Nested punnets with rims of 140 x 115 mm sink through a 36 mm space between two fixed plates, and a lining must guide them and keep fingers away from the drive around them. Each piece lines half the way round, from the middle of one long side to the middle of the other; from the stack's centre, the plates' openings reach 72 mm lengthwise and 59.5 mm crosswise, and rotating pulley flanges begin 74.8 mm out lengthwise. The area is rinsed, the only load is a stray hand, and the yearly need is 48.

Between the opening at 72 mm and the pulley flanges at 74.8 mm there is 2.8 mm for wall and running clearance. A 1 mm sheet leaves 1.8 mm, so I fold the lining from 1 mm stainless 304.

Each piece is a U with two bends. Its inner faces line up with the openings and give the punnets 2 mm on every side. Two identical pieces, one turned round, close the full rectangle.

The sleeve is 35 mm high. It is welded to the upper plate and ends 1 mm above the lower one, so the plates can be set down without the sleeve touching first.

CAD program (OpenSCAD, mm):

```openscad
// Stack sleeve. Two of these line a stack's way between plate and deck, and keep fingers from belt and pulleys.

$fn = 96;

THIN = 1;

PUNNET = [140, 115, 70];
WINDOW = [PUNNET[0] / 2 + 2, PUNNET[1] / 2 + 2];
SPACER = 36;

// The window grown by a distance, its corners rounded with an inner radius of one thickness.
module window(grow = 0) {
    offset(r = THIN + grow)
        square(2 * [WINDOW[0] - THIN, WINDOW[1] - THIN], center = true);
}

// Sheet folded around the half of the window at positive x.
module sleeve() {
    a = WINDOW[0];
    b = WINDOW[1];
    translate([0, 0, 1])
        linear_extrude(SPACER - 1)
            intersection() {
                difference() {
                    window(THIN);
                    window();
                }
                translate([0, -b - 2 * THIN])
                    square([a + 2 * THIN, 2 * b + 4 * THIN]);
            }
}

sleeve();
```
